This plate carries a safe's three bolts and is moved 16 mm to the right to unlock. Datum: the door's middle and front face; x right, y up, depth to the rear. Positions are for the locked state.

- Bolts: 10 mm tenons, seats at x = -142, y = -42.5, 8.5 and 59.5, depth 17.5.
- Crank pin: 8 mm, depth 23 to 33, swinging from (-94, 27.9) over y = 30 to (-78, 27.9).
- Fixed post: 8 mm spigot at (-76, 54), shoulder at depth 29.5. It guides the plate and ends its travel both ways.
- Blocking plunger: upright axis at x = -53, depth 30.5. Its disc head, 20 mm wide and 1.5 thick, has its top at y = 3.5, or -1.5 when pulled. Pulled, it lets the plate pass. While the plate is forced against it, a knock must not sink it.
- A screw at (-117, 52) must stay reachable from behind.

Forced load 230 N. 20,000 a year.

One 2 mm strip of DC01 does all of this, pierced, trimmed and bent in a progressive die, then zinc-plated. A flange takes the three tenons in 10.2 mm holes. The plate lies at depth 29.5 to 31.5, central to the plunger, so it meets the crown of the round head.

The post's slot is 24 x 8.3 mm: less the 8 mm spigot, that leaves the 16 mm of travel. The crank pin's upright slot is 12 mm long, as the pin rises and falls by 2.1 mm.

The tab's lower edge is at y = -0.8. It overlaps the raised head by 4.3 mm and clears the pulled one by 0.7 mm. A toe sticks out 2 mm to the right, 0.5 mm lower than the head's underside. When the plate is forced it slides under the head and holds it up, and the tab is stopped after 3 mm of movement. A 9 mm hole lets a screwdriver through.

The model, in FreeCAD:

```python
"""Slide, from the door's middle and front face; z points to the front, so depths are negative. Carries the bolts on its flange. Its lower corner is the tab that the plunger blocks; pressed by the knob, the tab's toe lies under the plunger's head, so that no knock can sink it."""

import FreeCAD as App
import Part
from FreeCAD import Vector
from math import cos, radians, sin

FASCIA_AT = (-29, 14)
BOLT_Y, BOLT_Z, BOLT_PITCH, BOLT_D, BOLT_L, BOLT_TIP = 8.5, -17.5, 51, 20, 28, -170
TENON_D = 10
CRANK_R = 16
SWING = 60
STUD_D = 8
STROKE = 2 * CRANK_R * sin(radians(SWING / 2))
SLIDE_T, SLIDE_Z, SLIDE_H, SLOT_W, DRIVER_HOLE = 2, -29.5, 126, 8.3, 9
POST_AT = (-76, 54)
SOLENOID_AT = (-53, -8)
HEAD_D = 20
HEAD_T = 1.5
SPRING_L = 10
OVERLAP, TAB_GAP, TOE_L, TOE_GAP = 4.3, 1, 2, 0.5  # the slide's tab beside the plunger, and its toe, which goes under the head
KNOB_X = -57
FASCIA_SCREWS = [(x, y) for x in (-88, 88) for y in (-38, 38)]
SHAFT_AT = (FASCIA_AT[0] + KNOB_X, FASCIA_AT[1])
STUD_AT = (SHAFT_AT[0] - STROKE / 2, SHAFT_AT[1] + CRANK_R * cos(radians(SWING / 2)))
HEAD_Y = SOLENOID_AT[1] + SPRING_L + HEAD_T
SLIDE_X = BOLT_TIP + BOLT_L

low, high, root = BOLT_Y - SLIDE_H / 2, BOLT_Y + SLIDE_H / 2, SLIDE_X + 16
toe_x, toe_y, tab_y = SOLENOID_AT[0] - HEAD_D / 2 - TAB_GAP, HEAD_Y - HEAD_T - TOE_GAP, HEAD_Y - OVERLAP
tab_x, end, top = toe_x - TOE_L, POST_AT[0] + 18, POST_AT[1] + 11


def toe(edge):
    return edge.CenterOfMass.x > tab_x - 1 and edge.CenterOfMass.y < HEAD_Y


def upright_edges(shape):
    return [e for e in shape.Edges if abs(e.tangentAt(e.FirstParameter).z) > 0.99]


def nearest_edge(shape, point):
    return min(shape.Edges, key=lambda e: e.CenterOfMass.distanceToPoint(point))


def slot(x, y, length, width, angle=0):
    r = width / 2
    a = length / 2 - r
    wire = Part.Wire([
        Part.LineSegment(Vector(-a, -r, 0), Vector(a, -r, 0)).toShape(),
        Part.Arc(Vector(a, -r, 0), Vector(a + r, 0, 0), Vector(a, r, 0)).toShape(),
        Part.LineSegment(Vector(a, r, 0), Vector(-a, r, 0)).toShape(),
        Part.Arc(Vector(-a, r, 0), Vector(-a - r, 0, 0), Vector(-a, -r, 0)).toShape(),
    ])
    face = Part.Face(wire)
    face.rotate(Vector(0, 0, 0), Vector(0, 0, 1), angle)
    face.translate(Vector(x, y, SLIDE_Z))
    return face.extrude(Vector(0, 0, -SLIDE_T))


outline = [(root - 8, low), (root, low), (root, tab_y - 14), (root + 14, tab_y), (toe_x, tab_y), (toe_x, toe_y), (tab_x, toe_y),
           (tab_x, tab_y + 20), (end, tab_y + 28), (end, top), (root + 14, top), (root, high), (root - 8, high)]
points = [Vector(px, py, SLIDE_Z) for px, py in outline]
plate = Part.Face(Part.makePolygon(points + points[:1])).extrude(Vector(0, 0, -SLIDE_T))
plate = plate.makeFillet(3, [e for e in upright_edges(plate) if e.CenterOfMass.x > root - 1 and not toe(e)])
plate = plate.makeFillet(0.5, [e for e in upright_edges(plate) if toe(e)])

openings = [
    Part.makeCylinder(
        DRIVER_HOLE / 2, SLIDE_T,
        Vector(FASCIA_AT[0] + FASCIA_SCREWS[1][0], FASCIA_AT[1] + FASCIA_SCREWS[1][1], SLIDE_Z - SLIDE_T),
    ),  # lets a screwdriver through to the fascia's screw
    slot(POST_AT[0] - STROKE / 2, POST_AT[1], STROKE + STUD_D, SLOT_W),
    slot(STUD_AT[0], (STUD_AT[1] + SHAFT_AT[1] + CRANK_R) / 2, STUD_D + 4, SLOT_W, 90),
]

x, z, rim = SLIDE_X + SLIDE_T, SLIDE_Z - SLIDE_T, BOLT_Z + BOLT_D / 2
profile = [(SLIDE_X, z), (root - 8, z), (root - 8, SLIDE_Z), (x, SLIDE_Z), (x, rim), (SLIDE_X, rim)]
points = [Vector(px, low, pz) for px, pz in profile]
side = Part.Face(Part.makePolygon(points + points[:1])).extrude(Vector(0, SLIDE_H, 0))
side = side.makeFillet(SLIDE_T, [nearest_edge(side, Vector(x, BOLT_Y, SLIDE_Z))])
side = side.makeFillet(2 * SLIDE_T, [nearest_edge(side, Vector(SLIDE_X, BOLT_Y, z))])

tenons = [
    Part.makeCylinder(TENON_D / 2 + 0.1, SLIDE_T, Vector(SLIDE_X, BOLT_Y + i * BOLT_PITCH, BOLT_Z), Vector(1, 0, 0))
    for i in (-1, 0, 1)
]

result = plate.cut(openings).fuse(side).cut(tenons).removeSplitter()
Part.show(result)
```
